Right-hand end wall of the equipment box under a rail cart's seats. It carries the key switch and the main breaker. Datum: the box's middle in x, the wall's outer face at y = 0 with y inward, and z from the underside of the box floor.

- Floor: top at z = 2 mm. Front and rear walls: inner faces at x = ±168, with 4 mm rivet holes at y = 16, z = 42, 147 and 262.
- Lid: underside at z = 315. Its skirt hangs outside, with M5 screws at x = 0 and ±145, z = 303.
- Key switch: 22 mm body at x = 30, z = 214.
- Breaker: behind the wall at x = 122, z = 215. Toggle opening 40 × 14 mm upright, M4 screws 28 mm above and below.
- Up to 450 N comes down from the lid.
- Rain. 20 a year.

Everything on this wall is a hole in a known place, so it is laser cut from 2 mm 5052 and folded. Three flanges, each 26 mm deep, do the structural work.

- The top flange carries the lid. Spread along 328 mm of 2 mm sheet, 450 N press with only 0.7 MPa, and the fold keeps the edge straight.
- The side flanges lie against the front and rear walls and take three rivets each, in 4.1 mm holes. They end at z = 297, short of the top fold, which leaves the corners free to bend.

At 26 mm the side flanges leave 10 mm of metal beyond the rivets' centres.

The lid's screws need threads that 2 mm sheet can't give. Three 6.4 mm holes take pressed-in M5 nuts. The key switch has a 22.3 mm hole, and the breaker a slot with two 4.5 mm holes, so only its toggle and two screw heads show outside. The skirt covers the top joint against rain.

The model, in OpenSCAD:

```openscad
// Switch wall.

$fn = 96;

AXLE_Z = 80;
BLOCK_HIGH = 42.9;
BIG = 40;
RISER_HIGH = 40;
DECK = AXLE_Z + BLOCK_HIGH + RISER_HIGH + BIG;
SHEET = 2;
BEND_R = 2;
BOX_X = 148;
BOX_LONG = 340;
BOX_TOP = 520;
BOX_HIGH = BOX_TOP - DECK;
BOX_IN = BOX_LONG / 2 - SHEET;
WALL_FLANGE = 26;
RIVETS_Z = [245, 350, 465];
RIVET_IN = 16;
LID_SCREWS_X = [-145, 0, 145];
LID_SCREW_Z = 506;
KEY_AT = [178, 417];
KEY_D = 22;
BREAKER_AT = [270, 418];
BREAKER_SCREWS = 56;
SIDES = [-1, 1];
CLEAR_M4 = 4.5;
CLINCH_HOLE_M5 = 6.4;
RIVET_HOLE = 4.1;
EPS = 0.01;


// Points of a quarter bend.
function arc(c, r, from, to) =
    [for (i = [0 : $fn / 4])
        let (a = from + (to - from) * i / ($fn / 4))
        c + r * [cos(a), sin(a)]];


// Extrudes a sketch in (y, z).
module along_x(span)
    translate([span[0], 0, 0])
        rotate([90, 0, 90])
            linear_extrude(span[1] - span[0])
                children();


// Extrudes a sketch in (x, y).
module along_z(span)
    translate([0, 0, span[0]])
        linear_extrude(span[1] - span[0])
            children();


// A cutter through the sheet of the wall, at (x, z).
module hole(at, d)
    translate([at[0], -EPS, at[1]])
        rotate([-90, 0, 0])
            cylinder(d = d, h = SHEET + 2 * EPS);


// An upright slot through the sheet of the wall.
module slot(at, long, wide)
    hull()
        for (s = SIDES)
            hole(at + [0, s * (long - wide) / 2], wide);


// The wall's section in (y, z), with the flange for the lid on top.
module lid_section(top) {
    bend = SHEET + BEND_R;
    c = [bend, top - bend];
    polygon(concat(
        [[WALL_FLANGE, top]],
        arc(c, bend, 90, 180),
        [[0, SHEET], [SHEET, SHEET]],
        arc(c, BEND_R, 180, 90),
        [[WALL_FLANGE, top - SHEET]]
    ));
}


// The wall's section in (x, y), with a flange for the rivets on each side.
module side_section(flat) {
    bend = SHEET + BEND_R;
    polygon(concat(
        [[-BOX_IN, WALL_FLANGE]],
        arc([-flat, bend], bend, 180, 270),
        arc([flat, bend], bend, 270, 360),
        [[BOX_IN, WALL_FLANGE], [BOX_IN - SHEET, WALL_FLANGE]],
        arc([flat, bend], BEND_R, 360, 270),
        arc([-flat, bend], BEND_R, 270, 180),
        [[-BOX_IN + SHEET, WALL_FLANGE]]
    ));
}


// A wall across the box with its outer face on y = 0, flanged toward +y for the rivets and the lid. The side flanges begin at low.
module box_wall(low) {
    top = BOX_HIGH - SHEET;
    flat = BOX_IN - SHEET - BEND_R;
    difference() {
        union() {
            along_x([-flat, flat]) lid_section(top);
            along_z([low, LID_SCREW_Z - DECK - 6]) side_section(flat);
        }
        for (z = RIVETS_Z)
            translate([-BOX_LONG / 2, RIVET_IN, z - DECK])
                rotate([0, 90, 0])
                    cylinder(d = RIVET_HOLE, h = BOX_LONG);
    }
}


// A wall that ends the box, with holes for the lid's nuts and the key switch.
module outer_wall()
    difference() {
        box_wall(SHEET + BEND_R);
        for (x = LID_SCREWS_X)
            hole([x, LID_SCREW_Z - DECK], CLINCH_HOLE_M5);
        hole(KEY_AT - [BOX_X, DECK], KEY_D + 0.3);
    }


difference() {
    outer_wall();
    slot(BREAKER_AT - [BOX_X, DECK], 40, 14);
    for (s = SIDES)
        hole(BREAKER_AT - [BOX_X, DECK] + [0, s * BREAKER_SCREWS / 2], CLEAR_M4);
}
```
